- Covers the electronics hatch of a field robot's front body. Growers' staff take it off with hand tools while the arm stays mounted.
- Datum: steering pivot at x = y = 0; y runs toward the arm.
- Below: a 2 mm plastic seat on the deck frame, with a foam seal beside it that is 3 mm high when free.
- Threads in the frame: M3 at (±100, 128), (±228, 255), (±75, 387) and (±225, 387); M5 at (±248, 124).
- Fixed deck plate: starts at y = 396, top 5 mm above the frame. Nothing but the two M5 heads may stand above that level.
- Arm's foot: 107 mm in diameter at (154, 428).
- Round pivot cover: 152 mm in diameter.
- Body's edge toward the pivot: straight from (0, 14) to (±270, 112).
- Rain and spray from above. 30 a year.

Ten screws can press the foam down evenly only if the lid stays flat between them. The height is settled: 5 mm over the frame less the 2 mm seat leaves 3 mm. In 5052 aluminium that comes to about 1.4 kg, easy to lift off with one hand.

The seat stops the lid at 2 mm, so the 3 mm foam is always squeezed by a third, however hard someone tightens the screws.

Eight holes are countersunk for M3. The sinks are 1.1 mm deep, so the heads lie flush with sheet to spare. The two corner holes are 5.5 mm, for M5 button heads.

The outline is laser-cut. It follows the body, stays 3 mm off the pivot cover and 0.5 mm off the deck plate, and is notched at a 54 mm radius round the foot. So the lid comes off while the arm stays on. Square edges fresh from the laser can cut the hands that lift the lid, so the outline has a 0.5 mm chamfer all round, on its upper and lower edges; then the sheet is anodised.

The part in build123d (millimetres):

```python
"""Front lid."""

import math
from build123d import *

BEND_R = 2
DECK_X = 270
END_Y = 524
CORNER_Y = 112
TUB_X = 160
TAPER = 20  # degrees: slope of the body's edges toward the pivot and at its far end
LID_T = 3
LID_CHAMFER = 0.5  # round the outline, above and below, for the hands that lift the lid
DRUM_R, DRUM_GAP = 76, 3
STRIP_Y0 = 396
LID_SCREWS = [(side * 248, 124) for side in (1, -1)]
NOSE_TAB, SIDE_TAB, BACK_ROW = (100, 128), (228, 255), [(75, 387), (225, 387)]
FLUSH_SCREWS = [(side * x, y) for side in (1, -1) for x, y in (NOSE_TAB, SIDE_TAB, *BACK_ROW)]
ARM_AT = (154, 428)
FOOT_R = 53.5
PITCH = {2: 0.4, 2.5: 0.45, 3: 0.5, 4: 0.7, 5: 0.8, 6: 1, 8: 1.25}
CLEAR = {2: 2.4, 2.5: 2.9, 3: 3.4, 4: 4.5, 5: 5.5, 6: 6.6, 8: 9}
SINK = {3: 5.6, 4: 8.96, 5: 11.2, 8: 17.92}  # heads: DIN 965 M3, ISO 10642 from M4


def sin(a):
    return math.sin(math.radians(a))


def cos(a):
    return math.cos(math.radians(a))


def tan(a):
    return math.tan(math.radians(a))


def on_top(points, z):
    """Mouths of holes in a face that looks up."""
    return [Pos(x, y, z) for x, y in points]


FEATURES = []


def note(p, kind, **what):
    """Keeps a feature with the piece, for its programs."""
    FEATURES.append({"kind": kind, **what})


def finished(p):
    part = p.part
    part.features = FEATURES
    return part


def outline(points, radius=0):
    """A face through the points; a third number is that corner's radius."""
    corners, path = [Vector(q[0], q[1]) for q in points], []
    for k, q in enumerate(points):
        r, here = q[2] if len(q) > 2 else radius, corners[k]
        back, on = (corners[k - 1] - here).normalized(), (corners[(k + 1) % len(points)] - here).normalized()
        half = back.get_angle(on) / 2
        path.append([here + back * (r / tan(half)), here + (back + on).normalized() * (r / sin(half) - r), here + on * (r / tan(half))] if r else [here])
    edges = []
    for last, this in zip(path[-1:] + path, path):
        if (this[0] - last[-1]).length > 1e-6:
            edges.append(Edge.make_line(last[-1], this[0]))
        if len(this) == 3:
            edges.append(Edge.make_three_point_arc(*this))
    face = Face(Wire(edges))
    return face if face.normal_at().Z > 0 else -face


def broken(points, edge):
    """The section with its square outside corners chamfered."""
    turning = sum(a[0] * b[1] - b[0] * a[1] for a, b in zip(points, points[1:] + points[:1]))
    points, out = points if turning > 0 else points[::-1], []
    for k, q in enumerate(points):
        here = Vector(q[0], q[1])
        back, on = Vector(*points[k - 1][:2]) - here, Vector(*points[(k + 1) % len(points)][:2]) - here
        if edge and len(q) == 2 and q[0] > 0 and on.cross(back).Z > 0 and abs(back.get_angle(on) - 90) < 1 and min(back.length, on.length) > 2.9 * edge:
            out += [tuple(here + way.normalized() * edge)[:2] for way in (back, on)]
        else:
            out.append(q)
    return out


def spun(points, edge=0, at=Location()):
    """A solid of revolution about z, from (radius, z) points."""
    return at * Solid.revolve(Plane.XZ * outline(broken(points, edge)), 360, Axis.Z)


def drill(p, mouths, d, depth, tap=False, blind=False, sink=0, ream=False, flat=False, over=0.5, pitch=None):
    """Holes from the mouths down their -z. A tapped hole is drawn at its major diameter."""
    pitch = (pitch or PITCH[d]) if tap else 0
    core, deep = d - pitch, depth + 3 * pitch * blind
    head = [(0, over), (sink / 2 + over, over), (d / 2, (d - sink) / 2)] if sink else [(0, over), (d / 2, over)]
    foot = [(d / 2, -depth), *([(core / 2, -depth), (core / 2, -deep)] if tap else []), (0, -deep - (0 if flat else 0.3 * core))] if blind else [(d / 2, -depth - 0.5), (0, -depth - 0.5)]
    bit = spun(head + foot)
    add([mouth * bit for mouth in mouths], mode=Mode.SUBTRACT)
    note(p, "holes", mouths=mouths, d=d, core=core, depth=depth, deep=deep, tap=tap, pitch=pitch, blind=blind, sink=sink, ream=ream, flat=flat)


def sunk(p, mouths, m, depth, over=0.5):
    drill(p, mouths, CLEAR[m], depth, sink=SINK[m], over=over)


def disc(d, at=(0, 0)):
    return Pos(*at) * Face(Wire.make_circle(d / 2))


def oblong(x0, x1, y0, y1, radius=0):
    return outline([(x0, y0), (x1, y0), (x1, y1), (x0, y1)], radius)


def pierced(face, *cuts):
    return face.cut(*cuts).faces()[0]


def mirrored(half):
    """An outline from its +x half."""
    return half + [(-q[0], *q[1:]) for q in half[::-1]]


def k_factor(t, r):
    return 0.38 if r <= t else 0.43 if r <= 3 * t else 0.5


def allowance(angle, t, r):
    return math.radians(abs(angle)) * (r + k_factor(t, r) * t)


def sheet(p, flat, t, bends=(), r=BEND_R):
    """Extrudes a blank and folds it. A bend is (point on its line, way toward the flange, angle); the outermost comes first."""
    solid = Solid.extrude(flat, (0, 0, t))
    for at, way, angle in bends:
        way, zone = Vector(*way), allowance(angle, t, r)
        start = Vector(*at) - way * (zone / 2)
        near, far = Plane(start, z_dir=way), Plane(start + way * zone, z_dir=way)
        hinge = Axis(start + Vector(0, 0, t + r if angle > 0 else -r), way.cross(Vector(0, 0, 1 if angle > 0 else -1)))
        base = solid.split(near, Keep.BOTTOM).solids()
        flange = [(Pos(way * -zone) * s).rotate(hinge, abs(angle)) for s in solid.split(far, Keep.TOP).solids()]
        roots = [f for s in flange for f in s.faces() if f.geom_type == GeomType.PLANE and abs(near.to_local_coords(f.rotate(hinge, -abs(angle)).center()).Z) < 1e-5]
        solid = base[0].fuse(*base[1:], *flange, *[Solid.revolve(f.rotate(hinge, -abs(angle)), abs(angle), hinge) for f in roots], tol=1e-5).solids()[0]
    add(solid)
    note(p, "sheet", flat=flat, t=t, bends=list(bends), r=r)


def nose_y(x, inset=0):
    return CORNER_Y - (DECK_X - x) * tan(TAPER) + inset / cos(TAPER)


def ear_y(x, inset=0):
    return END_Y - (x - TUB_X) * tan(TAPER) - inset / cos(TAPER)


def deck_outline(inset=0, corner=0):
    x = DECK_X - inset
    half = [(x, nose_y(x, inset), corner), (x, ear_y(x, inset), corner), (TUB_X - inset * tan(TAPER / 2), END_Y - inset, 4 * corner)]
    return pierced(outline([(0, nose_y(0, inset)), *mirrored(half)]), disc(2 * (DRUM_R + DRUM_GAP)))


def lid_outline(inset, notched):
    """From the pivot to the deck plate, and round the arm's foot."""
    beyond = oblong(-2 * DECK_X, 2 * DECK_X, STRIP_Y0 - 0.5, 2 * END_Y)
    return pierced(deck_outline(inset, 1), beyond, *[disc(2 * FOOT_R + 1, ARM_AT)] * notched, *[disc(CLEAR[5], at) for at in LID_SCREWS])


front = True

with BuildPart() as p:
    sheet(p, lid_outline(0, front), LID_T)
    chamfer([edge for face in p.faces().filter_by(Axis.Z) for edge in face.outer_wire().edges()], LID_CHAMFER)
    sunk(p, on_top(FLUSH_SCREWS, LID_T), 3, LID_T)

result = finished(p)
```
